This shield closes the rear of a 146 mm square servo motor and carries bearing, resolver and terminal box. Datum: joint face with the housing, rearward positive; y up.

- Housing: bore 134.8 H6; M6 tie screws at (±64.5, ±39.5), heads at your end; 4 mm dowel at (30, −67), projecting 3.
- Bearing 25 × 52 × 15 from −15 to 0, sliding, pushed forward by a wave washer and shim, 2.9 together.
- Rotor ends at −17.5. Winding resin fills the bore to −5.5, then continues 118 across to 0.5; its opening is 77. Three 3.8 mm leads leave it near y = 46; a nylon edging, 1 mm thick, lines their way through the shield.
- Resolver: pilot 50.8 × 1.6, shoulder at 7, M3 clamp screws on radius 30.
- Cover: face at 39, pilot bore 121, M4 at (±39.5, ±64.5).
- Box: flat at y = 73.2, 70 × 32, centred at 21; M4 at 56 × 16; earth stud M5; separate power and signal passages.

Bearing load 300 N; splashes. 2,000 a year.

Bearing and resolver must share one axis with the housing, so register and bearing seat are turned in one chucking, and the resolver pilot then from the other side, centred on the register. The blank is a gravity die casting in A356.

The bearing lies inside the winding, so its hub, 68 mm across at the nose, reaches forward through the 77 mm opening in the resin. A web starting at 2 mm carries the hub and clears the resin by 1.5 mm. It is 5 mm thick where it is turned for the resolver, which is ample for 300 N. The bore is 0.02 mm over the bearing, so the ring can slide.

A slot of 30 by 12 mm in the web lets the leads through. From there, drillings of 16 and 14 mm rise to the milled pad and keep power and signal apart. The tie screws' heads sink into 11 mm counterbores below the cover's face. The register has an O-ring groove.

CAD program (build123d, mm):

```python
"""Rear shield."""

import functools
import math
from build123d import *

FRAME, FLAT, RECESS_R, EDGE_R = 146, 95, 14, 1  # square, flat between the corner recesses, their radius, outer edges
FRONT_L = 48
HOUSING_L = 153
REAR_L = 39
SHIELD_DRAFT = 1
CORE_DRAFT = 3
STOCK = 1.5  # on the machined faces of the shields
LEAD_IN = 0.5
SLIDE_FIT = 0.02
HOUSING_Z = FRONT_L
REAR_Z = HOUSING_Z + HOUSING_L
STATOR_D, SHRINK_FIT = 135, 0.2  # the warm housing outgrows the stack by 0.1
REGISTER_D = STATOR_D - SHRINK_FIT  # one honed bore through the housing centres the stator and both shields
REGISTER_L, REGISTER_PLAY = 5, 0  # H6/h6; the shrunk-in stack spreads the housing's ends by 0.03, which is the play
RING_GROOVE_D = 132.5
RING_GROOVE_W = 2.15
RING_LAND = 1.5
LOBE_FAR = 64.5
LOBE_NEAR = 39.5
LOBE_HOLE = 6.6
TIE_SEAT = 31
TIE_COUNTERBORE = 11
TIE_SPOTS = [(i * LOBE_FAR, j * LOBE_NEAR) for i, j in ((1, 1), (-1, -1), (-1, 1), (1, -1))]
COVER_SPOTS = [(y, x) for x, y in TIE_SPOTS]
DOWEL_D = 4
DOWEL_OUT = 3
DOWEL_AT = (30, -67)
DOWEL_PLAY = 0.1
REAR_BEARING = (25, 52, 15, 33, 45, 7.9)  # 6205
REAR_BEARING_Z = 186
WAVE_H = 2.4
SHIM = (42, 52, 0.5)  # between the wave washer and the aluminium
ROOM_D, ROOM_BLEND = 120, 3
REAR_HUB_D, REAR_LIP_D, WEB_FROM, WEB_TO, REAR_ROOM_D, REAR_SEAT_D = 68, 43, 2, 7, 115, 74
WINDOW_L = 30
WINDOW_W = 12
WINDOW_Y = 44.5
PILOT_D, PILOT_L = 121, 3  # centres the cover
M4_THREAD = 10
RESOLVER_PILOT_D = 50.8
RESOLVER_PILOT_DEPTH = 2
CLAMP_R = 30
CLAMP_THREAD = 9
CLAMP_SPOTS = [(CLAMP_R * math.cos(math.radians(a)), CLAMP_R * math.sin(math.radians(a))) for a in (30, 150, 270)]
BOX_Z = 195
PAD_W, PAD_L, PAD_Y, PAD_Z, PAD_PITCH, PAD_THREAD = 70, 32, 73.2, 222, (56, 16), 12
PAD_AT = PAD_Z - BOX_Z
PAD_SPOTS = [(i * PAD_PITCH[0] / 2, j * PAD_PITCH[1] / 2) for i in (-1, 1) for j in (-1, 1)]
PASSAGES = [(-15, 16, 21), (16.5, 14, 18)]  # power and signal: x to the left as seen from the rear, hole, grommet's flange
PASSAGE_DEPTH = 26
EARTH_AT = (1.5, 19)  # x likewise to the left; rearward from the box's middle
EARTH_THREAD = 10
PITCH = {2.5: 0.45, 3: 0.5, 4: 0.7, 5: 0.8, 6: 1, 10: 1.5, 12: 1.75}
TAP_DRILL = {2.5: 2.05, 3: 2.5, 4: 3.3, 5: 4.2, 6: 5, 10: 8.5}
UP, DOWN = (Align.CENTER, Align.CENTER, Align.MIN), (Align.CENTER, Align.CENTER, Align.MAX)


def tan(degrees):
    return math.tan(math.radians(degrees))


def drill_depth(d, thread):
    """Full-diameter depth of the tap drill under a thread of that length."""
    return thread + 3 * PITCH[d]


def turned(points, blend=0, blended=()):
    """A solid of revolution about z through (radius, z) points; the corners listed in blended are rounded."""
    with BuildPart() as solid:
        with BuildSketch(Plane.XZ) as section:
            Polygon(*points, align=None)
            if blend:
                fillet([v for v in section.vertices() if any(math.dist((v.X, v.Y), points[k]) < 1e-4 for k in blended)], blend)
        revolve(axis=Axis.Z)
    return solid.part


def tapped(d, thread):
    """The room of a blind tapped hole below z = 0."""
    r, depth = TAP_DRILL[d] / 2, drill_depth(d, thread)
    return turned([(0, 0), (d / 2, 0), (d / 2, -thread), (r, -thread), (r, -depth), (0, -depth - r * tan(20))])


def dowel_hole(d, depth):
    """The room of a chamfered blind hole below z = 0."""
    return turned([(0, 0), (d / 2 + 0.3, 0), (d / 2, -0.3), (d / 2, -depth), (0, -depth - d / 2 * tan(20))])


def body_outline(inset=0):
    """The square with its four corner recesses."""
    with BuildSketch() as outline:
        Rectangle(FRAME - 2 * inset, FRAME - 2 * inset)
        with GridLocations(FRAME + 20, FRAME + 20, 2, 2):
            side = FRAME + 20 - FLAT + 2 * inset
            RectangleRounded(side, side, RECESS_R + inset, mode=Mode.SUBTRACT)
        fillet([v for v in outline.vertices() if max(abs(v.X), abs(v.Y)) > FRAME / 2 - inset - 0.01], EDGE_R)
    return outline.sketch


def cast_boss(d, root, tip):
    """A spigot of diameter d as cast between the heights root and tip: with stock, draft and a blend at its root."""
    r, sunk = d / 2 + STOCK, root - math.copysign(1, tip - root)
    return turned([(0, sunk), (r + 2.2, sunk), (r + 2.2, root), (r + 0.2, root), (r, tip), (0, tip)], 1.5, (3,))


def register_profile():
    """(radius, height over the joint face) along a shield's register, from its tip to its root."""
    r, groove = (REGISTER_D - REGISTER_PLAY) / 2, RING_GROOVE_D / 2
    return [(r - LEAD_IN, REGISTER_L), (r, REGISTER_L - LEAD_IN), (r, RING_LAND + RING_GROOVE_W), (groove, RING_LAND + RING_GROOVE_W),
            (groove, RING_LAND), (r, RING_LAND), (r, 0)]


@functools.cache
def rear_shield_casting():
    top, tip, lean = REAR_L + STOCK, -REGISTER_L - STOCK, tan(CORE_DRAFT)
    nose, hub, room = REAR_BEARING_Z - REAR_Z - STOCK, REAR_HUB_D / 2, REAR_ROOM_D / 2
    with BuildPart() as casting:
        with BuildSketch(Plane.XY.offset(top)):
            add(body_outline())
        extrude(amount=-top - STOCK, taper=SHIELD_DRAFT)
        with BuildSketch(Plane.XY.offset(top)):  # pad for the terminal box
            with Locations((0, PAD_Y + STOCK - 5)):
                Rectangle(PAD_W + 1, 10)
        extrude(amount=PAD_Z - PAD_L / 2 - REAR_Z - top, taper=SHIELD_DRAFT)
        add(cast_boss(REGISTER_D, -STOCK, tip))
        add(turned([(0, tip), (hub + lean * (tip - nose), tip), (hub, nose), (0, nose)]))
        add(turned([(hub + lean * (tip - nose), tip), (hub + lean * (WEB_FROM - nose), WEB_FROM), (ROOM_D / 2 + 1, WEB_FROM),
                    (ROOM_D / 2 + 1 + lean * (WEB_FROM - tip), tip)], ROOM_BLEND, (1, 2)), mode=Mode.SUBTRACT)
        bore, lip, floor = REAR_BEARING[1] / 2 - STOCK, REAR_LIP_D / 2 - STOCK, WEB_TO + STOCK
        add(turned([(0, nose), (bore, nose), (bore - 0.7, WEB_FROM - 1), (lip, WEB_FROM - 1), (lip - 0.4, floor), (room, floor),
                    (room + lean * (top - floor), top), (0, top)], ROOM_BLEND, (2, 5)), mode=Mode.SUBTRACT)
    return casting.part


nose, bore, lip, pilot = REAR_BEARING_Z - REAR_Z, (REAR_BEARING[1] + SLIDE_FIT) / 2, REAR_LIP_D / 2, (RESOLVER_PILOT_D + SLIDE_FIT) / 2
spring_seat, pilot_floor = nose + REAR_BEARING[2] + WAVE_H + SHIM[2], WEB_TO - RESOLVER_PILOT_DEPTH
with BuildPart() as shield:
    add(rear_shield_casting())
    add(turned([(ROOM_D / 2, -REGISTER_L), *[(r, -h) for r, h in register_profile()], (FRAME, 0), (FRAME, -10), (ROOM_D / 2, -10)]), mode=Mode.SUBTRACT)
    add(turned([(0, nose - 3), (REAR_HUB_D, nose - 3), (REAR_HUB_D, nose), (bore + LEAD_IN, nose), (bore, nose + LEAD_IN), (bore, spring_seat), (lip, spring_seat),
                (lip, pilot_floor), (pilot, pilot_floor), (pilot, WEB_TO - 0.3), (pilot + 0.3, WEB_TO), (REAR_SEAT_D / 2, WEB_TO), (REAR_SEAT_D / 2, REAR_L - PILOT_L),
                (PILOT_D / 2, REAR_L - PILOT_L), (PILOT_D / 2, REAR_L - LEAD_IN), (PILOT_D / 2 + LEAD_IN, REAR_L), (FRAME, REAR_L), (FRAME, REAR_L + 3), (0, REAR_L + 3)]), mode=Mode.SUBTRACT)
    with Locations((0, PAD_Y + 5, REAR_L / 2)):
        Box(FLAT, 10, 2 * REAR_L, mode=Mode.SUBTRACT)
    with Locations(*TIE_SPOTS):
        Cylinder(LOBE_HOLE / 2, REAR_L, align=UP, mode=Mode.SUBTRACT)
    with Locations(*[(x, y, TIE_SEAT) for x, y in TIE_SPOTS]):
        Cylinder(TIE_COUNTERBORE / 2, REAR_L, align=UP, mode=Mode.SUBTRACT)
    with Locations(*[(x, y, REAR_L) for x, y in COVER_SPOTS]):
        add(tapped(4, M4_THREAD), mode=Mode.SUBTRACT)
    with Locations(*[(x, y, WEB_TO) for x, y in CLAMP_SPOTS]):
        add(tapped(3, CLAMP_THREAD), mode=Mode.SUBTRACT)
    with BuildSketch(Plane.XY.offset(WEB_FROM - 1)):
        with Locations((0, WINDOW_Y)):
            SlotOverall(WINDOW_L, WINDOW_W)
    extrude(amount=REAR_L, mode=Mode.SUBTRACT)
    with Locations(Location((*DOWEL_AT, 0), (180, 0, 0))):
        add(dowel_hole(DOWEL_D + DOWEL_PLAY, DOWEL_OUT + 2), mode=Mode.SUBTRACT)
    with Locations(Plane((0, PAD_Y, PAD_Z - REAR_Z), x_dir=(-1, 0, 0), z_dir=(0, 1, 0))):
        with Locations(*PAD_SPOTS):
            add(tapped(4, PAD_THREAD), mode=Mode.SUBTRACT)
        with Locations((EARTH_AT[0], EARTH_AT[1] - PAD_AT)):
            add(tapped(5, EARTH_THREAD), mode=Mode.SUBTRACT)
        for x, hole, _ in PASSAGES:
            with Locations((x, 0)):
                Cylinder(hole / 2, PASSAGE_DEPTH, align=DOWN, mode=Mode.SUBTRACT)

result = shield.part
```
